A survey aircraft's hatch is opened by hand at every battery change. Two screws hold it down.

Measured down from the face on which the screw's head bears:
- A rubber ring, 20 mm outside and 5.5 mm in the bore, lies under the head. It is 1.5 mm thick and is squeezed to 1.2 mm.
- The hatch follows, 1.2 mm thick, with a 6.5 mm hole.
- A fixed steel nut, M5 x 0.8, has its thread from 3.4 to 11.3 mm.

Requirements:
- Air lifts the hatch with about 62 N at top speed, shared by both screws.
- It must turn with bare fingers, without tools, and not snag a hand.
- The aircraft flies, so grams count.
- 2,000 a year.

Each screw holds only 31 N, so grip and weight decide the design, not strength. I turn it from 7075-T6 bar; it weighs a little over 2 g, about a third of a steel one.

The head is 14 mm across and 4 mm high. That is enough for two fingers, and it covers the ring's 5.5 mm bore with over 4 mm of bearing all round. Its straight rim takes a knurl, and the top edge is broken by 0.8 mm.

The shank is 11 mm long, so it ends 0.3 mm short of the nut's far end and engages 7 mm of full thread. Under the head a relief, 3.8 mm in diameter and 2 mm long, lets the threading tool run out. It ends above the nut, so no engagement is lost. The tip is bevelled to 3.8 mm and finds the nut through the hatch.

CAD program (CadQuery, mm):

```python
"""Hatch screw."""

import cadquery as cq

HATCH_SCREW = (14, 4)
EDGE_BREAK = 0.8
HATCH_SCREW_LENGTH = 11
HATCH_THREAD = (5, 0.8)
THREAD_RELIEF = (3.8, 2)


def make_hatch_screw():
    """Knurled M5 thumb screw; the knurl on its rim and the thread are not drawn."""
    (d, high), r, root, relief = HATCH_SCREW, HATCH_THREAD[0] / 2, THREAD_RELIEF[0] / 2, THREAD_RELIEF[1]
    return (
        cq.Workplane("XZ")
        .polyline([
            (0, high), (d / 2 - EDGE_BREAK, high), (d / 2, high - EDGE_BREAK), (d / 2, 0), (root, 0), (root, -relief), (r, -relief),
            (r, r - root - HATCH_SCREW_LENGTH), (root, -HATCH_SCREW_LENGTH), (0, -HATCH_SCREW_LENGTH),
        ])
        .close()
        .revolve(360, (0, 0), (0, 1))
    )


result = make_hatch_screw()
```
